This rod drives one leg of a walking toy. Take the centre of the crank's ball as the origin, with x along the rod.

- At the origin: a 4.6 mm ball on a 2.6 mm neck that comes from below. The rod snaps on from above by hand and must swivel freely.
- Between x = 26 and 44 mm: it slides and rocks in a hip guide. The guide is 2.9 mm wide and takes a bar up to 4.2 mm high, with half the guide's depth reaching 4 mm further each way.
- The ball end must first pass through a round port 8 mm in diameter.
- At x = 81 mm and 2 mm above the line: a pivot across the rod, in two plates with 8.2 mm bores. The plates are 2 mm thick and their inner faces 6.4 mm apart.

Expect about 2 N across the outer end with the leg standing. We need 360,000 a year from moulds that open straight.

Bending at the guide sizes the bar. At 2.6 x 4 mm, the worst case is 2 N x 55 mm / 6.9 mm³ = 16 MPa, and moulded PA6-GF30 keeps it stiff as well. The bar is straight to x = 48 mm, past the furthest point the guide reaches, and then curves up to the pivot.

The ball socket is two jaws, 7 mm across and 3.5 mm high, so their corners pass the 8 mm port. The bore is 4.8 mm and the mouth 4 mm; a slit and a slot behind the ball let the jaws spread.

Such a socket would normally trap its core. Here the lower lips fill only a band 1.8 mm wide, with the upper lips on either side of it. Each mould half forms what faces it.

At the far end, 8.0 mm trunnions turn in the plates, and a hub 6.0 mm wide leaves 0.2 mm on each side. A hole through the hub avoids a thick lump.

The part in build123d (millimetres):

```python
"""Rod. Its socket is the origin and opens toward -y; the bar runs along x to the trunnions."""

from math import radians, tan
from build123d import *

DRAFT = 1
SHUT_OFF = 3.5  # the lean of an edge along which the mould's halves close on each other
LEAN = tan(radians(SHUT_OFF))
PLAY = 0.2  # of running fits, on the diameter or endwise
BREAK = 0.2  # chamfer on the rims of the trunnions
BALL_D = 4.6
SHIN_Z = (3.2, 5.2)
TRUNNION_BORE = 8.2
ROD_LENGTH, ROD_HEIGHT, ROD_WIDTH = 81, 4, 2.6
ROD_STRAIGHT, ROD_KICK = 48, 2  # straight as far as it slides in the hip, then curved up
ROD_HUB_D, ROD_CORE = 9.8, (1.7, 2.2)
JAW_D, JAW_TOP, JAW_TAPER, JAW_LENGTH = 7, 1.5, 11, 7.5
JAW_SLIT, JAW_SLOT, LIP_BAND, LIP_MOUTH_D = 1.1, 1.6, 1.8, 4


def outline(points, plane=Plane.XY, grow=0):
    """A face through the points, with their corner radii, grown all round."""
    corners = [p[:2] for p in points]
    clockwise = sum((b[0] - a[0]) * (b[1] + a[1]) for a, b in zip(corners, corners[1:] + corners[:1])) > 0
    with BuildSketch(plane) as sketch:
        Polygon(*(corners[::-1] if clockwise else corners), align=None)
        for a, b, *radius in points:
            if radius:
                fillet(sketch.vertices().sort_by_distance((a, b, 0))[0], radius[0])
        if grow:
            offset(amount=grow, kind=Kind.INTERSECTION)
    return sketch.sketch


def both_sides(half):
    return [*half, *[(-a, *rest) for a, *rest in reversed(half) if a]]


def slab(a0, a1, b0, b1):
    return [(a0, b0), (a1, b0), (a1, b1), (a0, b1)]


def drafted(sketch, amount, angle=DRAFT, both=False):
    """An extrusion whose sides lean in from the sketch (out, at a negative angle)."""
    face = sketch.face()
    with BuildPart() as part:
        for length in (amount, -amount)[:1 + both]:
            pull = face.normal_at() * (1 if length > 0 else -1)
            with BuildPart() as half:
                extrude(face, length)
                draft([side for side in half.faces() if abs(side.normal_at().dot(pull)) < 0.5], Plane(face.center(), z_dir=pull), angle)
    return part.part


def turned(profile):
    """A solid of revolution about z, from (radius, z) points."""
    with BuildPart() as part:
        revolve(outline(profile, Plane.XZ), Axis.Z)
    return part.part


def pillar(diameter, at, z0, z1, taper=0):
    """A boss, peg or core pin from z0 to z1, which narrows toward z1."""
    end = diameter / 2 - abs(z1 - z0) * tan(radians(taper))
    return turned([(0, z0), (diameter / 2, z0), (end, z1), (0, z1)]).moved(Location((*at, 0)))


LENGTHWISE = Rot(-90, 0, 0)  # lays a piece's z along y


def ball_room(side):
    """What a core forms of the rod's socket: from above (1) the band down to the lower lips, from below (-1) the rest up to the upper ones."""
    r, mouth, bar = (BALL_D + PLAY) / 2, LIP_MOUTH_D / 2, ROD_HEIGHT / 2
    with BuildPart() as part:
        Sphere(r, rotation=(-90, 0, 0))
        add(pillar(2 * r, (0, 0), 0, side * ROD_HEIGHT, -DRAFT).moved(LENGTHWISE))
        band = both_sides([(LIP_BAND / 2 + y * LEAN, y) for y in (-5, 5)])
        extrude(outline(band), 5, both=True, mode=Mode.INTERSECT if side > 0 else Mode.SUBTRACT)
        if side < 0:
            add(turned([(0, -1), (mouth, -1), (mouth, 0.5 - bar), (r - 0.1, -bar), (0, -bar)]).moved(LENGTHWISE))
    return part.part


hub, r, end = SHIN_Z[0] - PLAY, (TRUNNION_BORE - PLAY) / 2, SHIN_Z[1] - 0.05
bar, jaw = ROD_HEIGHT / 2, JAW_D / 2
with BuildPart() as part:
    with BuildSketch(Plane.XZ):
        with BuildLine():
            back = CenterArc((0, 0), jaw, 78, 204)
            Polyline(back @ 0, (JAW_TAPER, ROD_WIDTH / 2), (JAW_TAPER, -ROD_WIDTH / 2), back @ 1)
        make_face()
    extrude(amount=bar, both=True)
    extrude(outline([(-jaw, JAW_TOP), (jaw, JAW_TOP), (JAW_LENGTH, bar), (-jaw, bar)]), jaw, both=True, mode=Mode.SUBTRACT)
    add([ball_room(1), ball_room(-1)], mode=Mode.SUBTRACT)
    with BuildSketch(Plane.XZ):
        SlotCenterPoint((JAW_LENGTH / 2, 0), (JAW_LENGTH - JAW_SLOT / 2, 0), JAW_SLOT)
        Rectangle(JAW_D, JAW_SLIT, align=(Align.MAX, Align.CENTER))
    extrude(amount=bar, both=True, mode=Mode.SUBTRACT)
    with BuildSketch():
        with BuildLine():
            for up in (-bar, bar):
                TangentArc((ROD_STRAIGHT, up), (ROD_LENGTH, ROD_KICK + up), tangent=(1, 0))
            Line((ROD_LENGTH, ROD_KICK - bar), (ROD_LENGTH, ROD_KICK + bar))
            Polyline((ROD_STRAIGHT, bar), (JAW_TAPER, bar), (JAW_TAPER, -bar), (ROD_STRAIGHT, -bar))
        make_face()
    extrude(amount=ROD_WIDTH / 2, both=True)
    with Locations((ROD_LENGTH, ROD_KICK)):
        add(turned([(0, -end), (r - BREAK, 0.3 - end), (r, 0.3 + BREAK - end), (r, -hub), (ROD_HUB_D / 2, 0.1 - hub), (ROD_HUB_D / 2, hub - 0.1), (r, hub),
                    (r, end - 0.3 - BREAK), (r - BREAK, end - 0.3), (0, end)]))
        add(drafted(outline(slab(-ROD_CORE[0], ROD_CORE[0], -ROD_CORE[1], ROD_CORE[1]), Plane.XZ), 6, -DRAFT, both=True), mode=Mode.SUBTRACT)

result = part.part
```
